To swing a toy robot's arms, an eccentric with 4 mm throw turns at 45 rpm inside the big end of a nylon rod. It sits on the output gear's hexagon, 8.6 mm across flats, which reaches from 10.2 to 13.2 mm along the shaft, measured from the middle of the gearbox. The gearbox wall ends at 10.0, the rod lies at 10.4 to 12.7 and must be kept from sliding outward, and another cam starts at 14.0; when the arms are held, the rod is loaded with 62 N at mid-stroke before the drive slips. Make 100,000 a year.

The disc has to surround the hexagon even on its short side. At 20 mm diameter and 4 mm throw, 1.3 mm of wall is left at the hexagon's nearest corners. The size also keeps the pressure low: 62 N / (20 × 2.3) = 1.3 MPa on the rod.

Acetal slides well on the nylon rod with a little grease. It is moulded, with the hexagon socket in the same shot, so no key or screw is needed.

The running disc is 2.7 mm thick, for a rod of 2.3. A flange 21.6 mm across and 0.9 thick then holds the rod against sliding out. It ends at 13.8, 0.2 mm short of the next cam, which in turn keeps this one on its hexagon. The socket is 0.06 mm over size with a lead-in, so the cam slips on by hand.

On the long side, a 5 mm hole breaks up what would be a thick lump, which would shrink and pull the disc out of round.

The part in CadQuery (millimetres):

```python
"""Arm cam. The eccentric that works the arms' rod."""

import math
import cadquery as cq

LEAN = 1  # draft, in degrees
PLAY = 0.2  # between mouldings that move
LEAD_IN = 0.5
ARM_THROW = 4
CASE_H = 10
DRIVE_AF = 8.6
ROD_X = (10.4, 12.7)
ARM_CAM_D = 20
LEG_CAM_X = 14
SHAFT_FIT = 0.06


def polar(r, degrees):
    return r * math.cos(math.radians(degrees)), r * math.sin(math.radians(degrees))


def hexagon(across_flats):
    return [polar(across_flats / math.sqrt(3), 60 * k) for k in range(6)]


def socket_for(across_flats, h0, h1, fit):
    """A hexagon socket with a lead-in at h0."""
    lead_in = (
        cq.Workplane("XY", origin=(0, 0, h0))
        .polyline(hexagon(across_flats + fit + 1.6 * LEAD_IN))
        .close()
        .workplane(offset=LEAD_IN)
        .polyline(hexagon(across_flats + fit))
        .close()
        .loft(ruled=True)
    )
    return (
        cq.Workplane("XY", origin=(0, 0, h0))
        .polyline(hexagon(across_flats + fit))
        .close()
        .extrude(h1 - h0)
        .union(lead_in)
    )


cam = (
    cq.Workplane("XY", origin=(0, -ARM_THROW, CASE_H + PLAY))
    .circle(ARM_CAM_D / 2)
    .extrude(ROD_X[1] - CASE_H)
)
flange = (
    cq.Workplane("XY", origin=(0, -ARM_THROW, ROD_X[1] + PLAY))
    .circle((ARM_CAM_D + 1.6) / 2)
    .extrude(LEG_CAM_X - ROD_X[1] - 2 * PLAY)
)
hole = (
    cq.Workplane("XY", origin=(0, -2.3 * ARM_THROW, CASE_H))
    .circle(5 / 2)
    .extrude(LEG_CAM_X - CASE_H, taper=-LEAN)
)

result = (
    cam.union(flange)
    .cut(socket_for(DRIVE_AF, CASE_H + PLAY, LEG_CAM_X, SHAFT_FIT))
    .cut(hole)
)
```
